Needed: 3,000 front right posts a year for the upper case of a bathroom linen cabinet. Heights are from the foot, "in" from the inner face, "forward" from the rear face. The post stands on a 32 x 40 leg and carries the top at 988; at both ends it meets a 6 x 25 dowel (23 in, 30 forward) and a connector bolt (11 in, 16 forward). The bolts' 15 x 12 cams, sunk 3 below the inner face, sit at 24 and 954 up. Rails behind have 6 mm dowels at 42, 479 and 511 up (9 in), and at 965 and 979 (23 in). A 6 mm panel, centred 21 in, enters 5.5 from the foot to 955.5. Shelf pins, 5 mm thick and 7.5 deep, go 9 forward at 242.5 and 740.5 up, and 32 above and below each. A pin takes 25 N, the post about 150 N.

Load hardly matters: even where a cam bore and the panel groove cut the 32 x 40 mm oak section to about 1,010 mm², 150 N gives only 0.15 MPa. The section follows the leg, and the real work is fitting the holes past one another. I saw the post from planed oak with the grain along it, then groove and bore it.

Each cam bore is 15.5 mm deep from the inner face. The upper rail's dowels start 20 mm in, so 4.5 mm of wood stays between them and the cam. Passages 8 mm wide let the bolts in from the ends and stop inside the cam bores. The panel groove, 6.2 mm wide and 6 mm deep, runs out at the foot and stops behind the top rail.

Six pin holes, 9.5 mm deep, give each of two shelves three heights. They are 2 mm deeper than the pins, so the collars seat on the face. The long edges, which hands meet, have a 1 mm radius.

The model, in FreeCAD:

```python
"""Front post right."""

import FreeCAD as App
import Part
from FreeCAD import Vector

HEIGHT = 1232
BASE_H = 214
TOP_T = 12
CROWN_H = 18
POST_W, POST_D = 32, 40  # posts and legs
EASE = 1  # radius on the edges that a hand meets; the others are broken in sanding and drawn square
POST_L = HEIGHT - TOP_T - CROWN_H - BASE_H
PANEL_T, GROOVE, FIT, PLAY = 6, 6, 0.2, 0.5  # panels, groove depth, side and end play
GROOVE_W = PANEL_T + FIT
DOWEL_D = 6
DOWEL_DEEP = 13.5
RAIL_H = 38  # side rails, flush with the posts
INNER_H, INNER_T = 52, 18  # rails behind the side panels
PANEL_X = INNER_T + PANEL_T / 2  # middle of a side panel, from the post's inner face
SIDE_DOWELS = [(y, 23) for y in (9, 23)]
INNER_DOWELS = [(y, INNER_T / 2) for y in (10, INNER_H - 10)]
BOTTOM_DOWELS = INNER_DOWELS[1:]  # above the cam; this rail bears no load, and its whole face is glued to the panel
CAM_D, CAM_H, CAM_AXIS, CAM_SUNK = 15, 12, 8, 3
SHORT_BOLT = 24
LONG_BOLT = 34
BOLT_AT = (CAM_SUNK + CAM_AXIS, 16)  # in a post's end, from its inner face and its grooved edge
POST_DOWEL_AT = (23, 30)
BOLT_PASSAGE = 8
SHELF_Z = [242 + 249 * k for k in range(3)]  # undersides; the middle shelf is fixed
SHELF_RAIL_Z = 469
PIN_D = 5
PIN_IN = 7.5
PIN_Y, PIN_PITCH = 9, 32
NOTCH_DEEP = 3
PIN_Z = [z + NOTCH_DEEP - PIN_D / 2 for z in SHELF_Z[::2]]


def bore(points, direction, d, deep):
    """Drills for holes of one size, from points along a direction."""
    return [Part.makeCylinder(d / 2, deep, p, direction) for p in points]


post = Part.makeBox(POST_W, POST_D, POST_L, Vector(0, -POST_D, 0))
post = post.makeFillet(EASE, [e for e in post.Edges if abs(e.Length - POST_L) < 1e-6])

# panel groove, open at the foot and round-ended at the top
groove_l = POST_L - RAIL_H + GROOVE
left, right = PANEL_X - GROOVE_W / 2, PANEL_X + GROOVE_W / 2
foot_left, foot_right = Vector(left, 0, 0), Vector(right, 0, 0)
top_left, top_right = Vector(left, 0, groove_l), Vector(right, 0, groove_l)
crest = Vector(PANEL_X, 0, groove_l + GROOVE_W / 2)
outline = Part.Wire([
    Part.LineSegment(foot_left, top_left).toShape(),
    Part.Arc(top_left, crest, top_right).toShape(),
    Part.LineSegment(top_right, foot_right).toShape(),
    Part.LineSegment(foot_right, foot_left).toShape(),
])
post = post.cut(Part.Face(outline).extrude(Vector(0, -GROOVE, 0)))

# cams and shelf pins, in the inner face
cams = [Vector(0, -BOLT_AT[1], z) for z in (SHORT_BOLT, POST_L - LONG_BOLT)]
pins = [Vector(0, -PIN_Y, z + k * PIN_PITCH) for z in PIN_Z for k in (-1, 0, 1)]
post = post.cut(bore(cams, Vector(1, 0, 0), CAM_D, CAM_SUNK + CAM_H + PLAY))
post = post.cut(bore(pins, Vector(1, 0, 0), PIN_D, PIN_IN + 2))

# rail dowels, in the grooved edge
dowels = [Vector(x, 0, POST_L - y) for y, x in SIDE_DOWELS]
dowels += [Vector(x, 0, SHELF_RAIL_Z + y) for y, x in INNER_DOWELS]
dowels += [Vector(x, 0, y) for y, x in BOTTOM_DOWELS]
post = post.cut(bore(dowels, Vector(0, -1, 0), DOWEL_D, DOWEL_DEEP))

# bolt and dowel in each end
for z, along, bolt in ((0, 1, SHORT_BOLT), (POST_L, -1, LONG_BOLT)):
    inward = Vector(0, 0, along)
    post = post.cut(bore([Vector(BOLT_AT[0], -BOLT_AT[1], z)], inward, BOLT_PASSAGE, bolt - CAM_D / 4))
    post = post.cut(bore([Vector(POST_DOWEL_AT[0], -POST_DOWEL_AT[1], z)], inward, DOWEL_D, DOWEL_DEEP))

result = post.removeSplitter()
Part.show(result)
```
